Above the cells of a home battery sits its management board, about 1 kg with its copper bars and heat sink. It needs a carrier, 2,000 a year.

Datum: the front left pillar, x to the right, y to the rear.

- Six M4 pillars carry it, at x = 0, 130 and 270, y = 0 and 90.
- The board is fixed with M3 at (41, −16), (289, −16), (289, 98), (243, 98), (−17, 98) and (150, 9). The heat sink's screws pass through it at (−17.7, 47.5) and (148.3, 47.5). All eight points need a press-in standoff with a 4.2 mm hole.
- Between those two screws the sink presses on the board. Three rubber rests of 20 mm, at x = 20, 65 and 110, y = 47.5, hold against it from below.

Live bars rise at y = −41, and the cabinet's side is at x = −68. Only screwdrivers from above reach the pillars.

All the points lie in one plane, so a flat plate does it, with nothing to fold. It is 2 mm DC01, cut by laser and powder coated.

The plate is 330 × 129 mm, from x = −30 to 300 and y = −22 to 107. That takes in every standoff, and the front edge stays 19 mm from the live bars. The two front standoffs, at y = −16, set that edge: an M3 press-in standoff needs 6 mm from its centre to the edge, or the edge bulges and the standoff holds poorly. A plate that ended at y = −21 would give them only 5 mm.

Two millimetres holds the press-in standoffs well. It also gives the rests a firm base: they stand between the left and middle pillars, in a field of 130 × 90 mm held at its four corners. The standoffs keep the board at a fixed height, so the rests meet it and the sink's pressure goes into the plate instead of bending the board.

The pillar holes are 4.5 mm, clearance for M4, and their screws go in from above before the board is fitted. The corners are rounded to 3 mm.

CAD program (build123d, mm):

```python
"""Tray. The front left pillar, the brief's datum, is at x = -165, y = -65 here; z runs up from the underside."""

from build123d import *

FRAME = 2
CLEAR = {3: 3.4, 4: 4.5, 6: 6.6, 8: 9}  # clearance hole by thread
STANDOFF = {3: 4.2, 4: 7.1}  # clinch standoff: hole
CELL_T = 71.7
POLE_PITCH = 123
LINER = 0.5
PAD_FITTED = 2.1
PITCH = CELL_T + LINER + 2 * PAD_FITTED
INNER_X, COLUMN_X, OUTER_X = (PITCH / 2 + k * POLE_PITCH / 2 for k in range(3))  # from the cabinet's middle to a cell's inner post, centre and outer post
TRAY_X = (-195, 135)
TRAY_Y = (-87, 42)  # the front edge lies 6 from the front standoffs' centres, the least for M3
PILLARS = [(x, y) for x in (-165, -35, 105) for y in (-65, 25)]
BLOCK_Y = (-60, 25)
SINK_HOLES = 166
SINK_Y = sum(BLOCK_Y) / 2
SINK_SCREWS = [(side * SINK_HOLES / 2 - COLUMN_X, SINK_Y) for side in (-1, 1)]
BMS_SCREWS = [(-124, -81), (124, -81), (124, 33), (78, 33), (-182, 33), (-15, -56)]
xs = TRAY_X
ys = TRAY_Y
t = FRAME
holes = [(PILLARS, CLEAR[4]), (BMS_SCREWS + SINK_SCREWS, STANDOFF[3])]

with BuildPart() as board:
    with BuildSketch(), Locations((xs[0], ys[0])):
        RectangleRounded(xs[1] - xs[0], ys[1] - ys[0], 3, align=Align.MIN)
    extrude(amount=t)
    for places, d in holes:
        with Locations(places):
            Hole(d / 2)

result = board.part
```
